At each end of a robot track, a fixed metal target must trip two rows of inductive sensors that pass on the carriage. The target mounts on the inner side of a beam, on two M6 threads 60 mm apart. Measured from that screw line and that side, the sensors' faces pass 86 mm above, in lanes 20 and 56 mm out. They are 12 mm across and detect steel within 4 mm. After the trip the carriage can run 55 mm to a buffer, of which its brake needs 52, and crush up to 55 mm more, and the sensors must stay tripped all the way. The trip point is set on site, a few millimetres either way. A slow-down target, on slots of its own, begins 27 mm inward of the inner thread, and at one end of the track a flange of the beam stands 34 mm outward of the outer thread. The shop air carries dust and some chips. 200 a year.

An inductive sensor only needs steel at the right distance, so a bent strip does the job. It is 4 mm S235, laser-cut, bent once and zinc-plated.

The upright rises 84 mm above the screws, which leaves a 2 mm gap to the sensors, half their range. The top reaches 70 mm out from the beam. The far sensor's edge is at 56 + 6 = 62 mm, so both lanes are covered with 8 mm to spare.

Length follows from the overrun. From the trip to a fully crushed buffer is 55 + 55 = 110 mm. A cam of just that length is enough only while it is not set inward of its middle position. Slid 3 mm inward for an earlier trip, it would end 3 mm short, and the first sensor in each row would clear while the carriage is still moving out. So the cam is 114 mm long, which covers 110 + 3 = 113 mm.

Two level slots, 12 x 6.6 mm, let the cam slide 3 mm each way to set the trip point without changing the gap. Set fully outward, it leaves the brake 55 - 3 = 52 mm, just what it needs. Slots of 20 mm would let it slide 7 mm: outward, the brake would have only 48 mm, and inward, even this cam would end 3 mm short.

The beam's designer is asked to move the two threads 2 mm outward at each end of the track, so that the cam's inner end stays at the trip point, 2 mm from the slow-down target. The outer thread is then 34 - 2 = 32 mm from the flange. The cam reaches 57 - 30 = 27 mm past that thread, so its outer end keeps at least 32 - 27 - 3 = 2 mm from the flange. The fillet weld between flange and beam, about 6 mm wide, needs more, so both ends of the upright are cut back 8 mm, from the lower edge to 35 mm above the screws, and keep 2 + 8 = 10 mm there. To set it more than 2 mm inward, the slow-down target is slid back first. The upright runs 20 mm below the screws, so it bears on the beam on both sides of them.

The part in FreeCAD (millimetres):

```python
"""Limit cam. Reaches under both lanes of sensors."""

import math
import FreeCAD as App
import Part
from FreeCAD import Vector

CLEAR = {4: 4.5, 6: 6.6, 8: 9, 10: 11, 12: 13.5, 16: 17.5}
HEAVY_T = 4
CAM_TOP, CAM_SCREW_Z, CAM_FOOT, CAM_SLOT = 319, 235, 20, 12  # the slots give 3 each way
WELD_ROOM, WELD_ROOM_TOP = 8, 35  # the upright's ends are cut back so far, and up to this height over the screws, for the flange's weld
length, width, screw_x = 114, 70, 30


def slot(length, d, x, depth):
    r = d / 2
    a = length / 2 - r
    p1, p2 = Vector(x - a, -depth, -r), Vector(x + a, -depth, -r)
    p3, p4 = Vector(x + a, -depth, r), Vector(x - a, -depth, r)
    wire = Part.Wire([
        Part.LineSegment(p1, p2).toShape(),
        Part.Arc(p2, Vector(x + a + r, -depth, 0), p3).toShape(),
        Part.LineSegment(p3, p4).toShape(),
        Part.Arc(p4, Vector(x - a - r, -depth, 0), p1).toShape(),
    ])
    return Part.Face(wire).extrude(Vector(0, 2 * depth, 0))


def folded(width, foot, top, t, length):
    """Bent sheet, an upright with a flange to -y at its top; the inside radius is one thickness."""
    x = -length / 2
    inner, outer = t, 2 * t
    y, z = -outer, top - outer  # centre of the bend
    k = math.sqrt(0.5)
    p1, p2 = Vector(x, 0, -foot), Vector(x, 0, z)
    p3, p4 = Vector(x, y, top), Vector(x, -width, top)
    p5, p6 = Vector(x, -width, top - t), Vector(x, y, top - t)
    p7, p8 = Vector(x, -t, z), Vector(x, -t, -foot)
    wire = Part.Wire([
        Part.LineSegment(p1, p2).toShape(),
        Part.Arc(p2, Vector(x, y + k * outer, z + k * outer), p3).toShape(),
        Part.LineSegment(p3, p4).toShape(),
        Part.LineSegment(p4, p5).toShape(),
        Part.LineSegment(p5, p6).toShape(),
        Part.Arc(p6, Vector(x, y + k * inner, z + k * inner), p7).toShape(),
        Part.LineSegment(p7, p8).toShape(),
        Part.LineSegment(p8, p1).toShape(),
    ])
    return Part.Face(wire).extrude(Vector(length, 0, 0))


part = folded(width, CAM_FOOT, CAM_TOP - CAM_SCREW_Z, HEAVY_T, length)
for i in (-1, 1):
    part = part.cut(slot(CAM_SLOT, CLEAR[6], i * screw_x, HEAVY_T))
    corner = Vector(i * length / 2 - WELD_ROOM, -1.5 * HEAVY_T, -WELD_ROOM_TOP)
    part = part.cut(Part.makeBox(2 * WELD_ROOM, 3 * HEAVY_T, 2 * WELD_ROOM_TOP, corner))

result = part
Part.show(result)
```
